Two ball screw actuators in the left calf of a walking exoskeleton need a common back plate that ties them to the ankle bracket.

From the floor just ahead of the ankle's middle, x outward, y rearward, z up:
- The bracket's rear face is at y = 156, with M6 threads at x = 79.5, z = 175, 225, 275, 335.
- Two guide rails lie on the same plane at x = ±21, z = 199 to 349, with M3 screws every 25 mm from z = 211.5.
- A motor shelf has M5 threads at x = 0, ±42, ±55, z = 334; a screw support has M4 threads at x = ±10, z = 192.
- A circuit board, holes 76 × 36, is centred on x = 0, z = 165.5, 4 mm in front.
- A cross-piece sits on top with M3 screws at x = -40 and 50, y = 159. The cover's floor tab, x = -14 to 38 and 2.5 thick, fixes with an M3 screw at x = 12, y = 159.5, z = 140.
- Above z = 350 the thigh needs the room.

Each actuator pushes 1.41 kN along z at y = 126. 50 a year.

Nearly everything meets one plane, y = 156, so the part is a flat plate with that face machined for the rails. I mill it from 7075.

The two actuators push with 2.83 kN, about 34 mm ahead of the plate's middle, and the bracket holds only one side. That twists the plate with 95 N m. At 7 mm thick and 210 high the shear stress is 3 × 95,000 / (210 × 49) = 28 MPa. The same 7 mm takes the countersunk M6 heads flush at the rear and leaves 3.6 mm under them. The M3 rail screws thread into the plate from the front.

The plate spans x = -65 to 91 and stops at z = 350 to clear the thigh. Four bosses of 7 mm diameter are left standing 4 mm for the board, which saves loose spacers. A shallow notch in the lower edge takes the cover's tab, and the cross-piece's screws enter the upper edge.

CAD program (FreeCAD, mm):

```python
"""Left calf frame."""

import FreeCAD as App
import Part
from FreeCAD import Vector

UP, DOWN = Vector(0, 0, 1), Vector(0, 0, -1)
BACK, FRONT = Vector(0, 1, 0), Vector(0, -1, 0)

PITCH = {3: 0.5, 4: 0.7, 5: 0.8, 6: 1, 8: 1.25}
CLEARANCE = {3: 3.4, 4: 4.5, 5: 5.5, 6: 6.6, 8: 9}  # ISO 273 medium
HEAD = {d: 2.24 * d for d in PITCH}  # ISO 10642


# A pattern of like screws is (d, length, grip, out, points). Each point lies under a head, out points out of the part;
# grip is what they pass before their thread bites.
def clear(d, length, grip, out, points):
    """The clearance holes, with their countersinks."""
    r, head = CLEARANCE[d] / 2, HEAD[d] / 2
    holes = []
    for p in points:
        holes.append(Part.makeCylinder(r, grip, p, out * -1))
        holes.append(Part.makeCone(head, r, head - r, p, out * -1))
    return holes


def tap(d, length, grip, out, points):
    """The tapped holes, 3 pitches past the tips."""
    end = length + 3.1 * PITCH[d]
    return [Part.makeCylinder(d / 2, end - grip, p - out * grip, out * -1) for p in points]


WALL = 2.5  # printed covers
PCB, STANDOFF = 1.6, 4
SERVO_BOARD = (84, 44)
BOARD_INSET = 4  # holes from the edges


def board_holes(size):
    return [(sx * (size[0] / 2 - BOARD_INSET), sy * (size[1] / 2 - BOARD_INSET)) for sx in (-1, 1) for sy in (-1, 1)]


CALF_Z, CALF_BACK, CALF_SIDE = (140, 371), (156, 163), (68, 91)
CALF_SCREWS = (6, 20, 7, BACK, [Vector(79.5, CALF_BACK[1], z) for z in (175, 225, 275, 335)])
SHELL_HALF = 67.5
SHELL_TAB = (-14, 38)  # of its floor, under the calf frame
CALF_STEP = (150, 350)  # y and z of the step in the upper rear edge, which clears the thigh cuff at full bend
LINTEL = Vector(5, 0, 0)
LINTEL_SCREWS = (3, 10, 3, UP, [LINTEL + Vector(x, sum(CALF_BACK) / 2 - 0.5, CALF_STEP[1] + 3) for x in (-45, 45)])
SHELL_SCREW = (3, 10, WALL, DOWN, [Vector(sum(SHELL_TAB) / 2, sum(CALF_BACK) / 2, CALF_Z[0])])
SCREW_X = 21
RAIL_Z = (199, 349)
RAIL_PITCH = 25
SHELF_SCREWS = (5, 20, 7, BACK, [Vector(x, CALF_BACK[1], 334) for x in (-55, -42, 0, 42, 55)])
SUPPORT_SCREWS = (4, 16, 7, BACK, [Vector(x, CALF_BACK[1], 192) for x in (-10, 10)])
RAIL_SCREWS = (3, 8, 3.5, FRONT, [Vector(x, CALF_BACK[0] - 3.5, RAIL_Z[0] + RAIL_PITCH * (k + 0.5))
                                  for x in (SCREW_X, -SCREW_X) for k in range(6)])
CALF_BOARD = Vector(0, CALF_BACK[0] - STANDOFF, 165.5)


def round_corners(plate, radius, corners):
    """Rounds the edges along y at the given (x, z) corners."""
    y = sum(CALF_BACK) / 2
    edges = [e for e in plate.Edges
             if any((e.CenterOfMass - Vector(x, y, z)).Length < 0.01 for x, z in corners)]
    return plate.makeFillet(radius, edges)


def make_left_calf_frame():
    x0, x1 = WALL - SHELL_HALF, CALF_SIDE[1]
    z0, z1 = CALF_Z[0], CALF_STEP[1]
    thickness = CALF_BACK[1] - CALF_BACK[0]

    plate = Part.makeBox(x1 - x0, thickness, z1 - z0, Vector(x0, CALF_BACK[0], z0))
    plate = round_corners(plate, 2, [(x0, z0), (x1, z0), (x1, z1)])
    plate = round_corners(plate, 14, [(x0, z1)])

    tab = Part.makeBox(SHELL_TAB[1] - SHELL_TAB[0] + 2, thickness + 2, z0 + WALL + 0.1,
                       Vector(SHELL_TAB[0] - 1, CALF_BACK[0] - 1, 0))
    plate = plate.cut(tab)

    spots = [CALF_BOARD + Vector(x, 0, z) for x, z in board_holes(SERVO_BOARD)]
    plate = plate.multiFuse([Part.makeCylinder(7 / 2, STANDOFF, p, BACK) for p in spots]).removeSplitter()

    holes = tap(3, 6, PCB, FRONT, [p + FRONT * PCB for p in spots])
    for pattern in (CALF_SCREWS, SHELF_SCREWS, SUPPORT_SCREWS):
        holes += clear(*pattern)
    for pattern in (RAIL_SCREWS, LINTEL_SCREWS, SHELL_SCREW):
        holes += tap(*pattern)
    return plate.cut(holes).removeSplitter()


result = make_left_calf_frame()
Part.show(result)
```
